- A push button on the side of a tilting touch-screen terminal. Pressing it moves a lock pin inwards and frees the tilt.
- Datum: the bearing face inside the case on which the lock pin's head rests. Distances run outwards along the pin.
- Lock pin: an M3 x 16 screw that comes from inside, so its tip is 16 mm out. It is tightened into the button and must not work loose.
- Return spring: 5.5 mm across, round the pin. It pushes the button from 10 mm out, with 2 N at rest and 3.8 N pressed.
- Case wall: its outer face crosses the pin's axis about 16 mm out, slanted about 12°. The opening is 12.5 mm square with 1.7 mm corners.
- A rib 6.2 mm out, reaching up to 3.6 mm below the axis, ends the stroke after 3.8 mm.
- Users must find it by touch and by colour, with gloves on.
- Two per terminal: 6,000 a year.

Assembly decides the shape: the lock pin is screwed in from inside, so the button must not turn. A square body, 12 mm wide, is held by its square opening. It narrows outwards by 0.6° a side, which leaves about 0.3 mm of play on each side in the case wall.

It is moulded in red ABS, which answers the wish for colour. The body is 10 mm long, from 10 to 20 mm out, and stands a little under 4 mm proud of the case. Pressed, it ends about flush.

Inside, it is hollow, with walls of 1.4 mm and a face of 1.7 mm, so these do not sink in the mould. A middle post, 6.2 mm across, gives the 5.5 mm spring a full seat. Its wall round the cored hole is about 1.9 mm, thicker than the face, so a shallow sink can show on the face over the post.

That post has an M3 thread 6.8 mm deep. The screw enters 6 mm, with two-part epoxy as locking compound; the usual anaerobic kind can crack ABS. The thread is tapped after moulding, in a cored hole. The lower edge of the square skirt meets the rib and ends the stroke.

The model, in CadQuery:

```python
"""Tilt button. z = 0 is its inner end, 10 mm out from the brief's datum; z runs outwards."""

import cadquery as cq

RIB_DRAFT = 0.6
PITCH = {1.6: 0.35, 2: 0.4, 3: 0.5, 4: 0.7, 6: 1}
BUTTON = 12
BUTTON_THREAD = 6.8


def centred(w, h, r):
    return cq.Sketch().rect(w, h).vertices().fillet(r)


def tapped(body, d, depth):
    """Blind threads; the drill goes two pitches further."""
    thread = cq.Workplane("XY").circle(d / 2).extrude(depth)
    drill = cq.Workplane("XY").circle((d - PITCH[d]) / 2).extrude(depth + 2 * PITCH[d])
    return body.cut(thread).cut(drill)


button = (
    cq.Workplane("XY")
    .placeSketch(centred(BUTTON, BUTTON, 1.5))
    .extrude(10, taper=RIB_DRAFT)
    .faces(">Z")
    .edges()
    .fillet(0.8)
)
cavity = (
    cq.Workplane("XY")
    .placeSketch(centred(BUTTON - 2.8, BUTTON - 2.8, 0.8))
    .extrude(8.3, taper=RIB_DRAFT)
)
boss = cq.Workplane("XY").circle(6.2 / 2).extrude(8.3, taper=-RIB_DRAFT)

result = tapped(button.cut(cavity).union(boss), 3, BUTTON_THREAD)
```
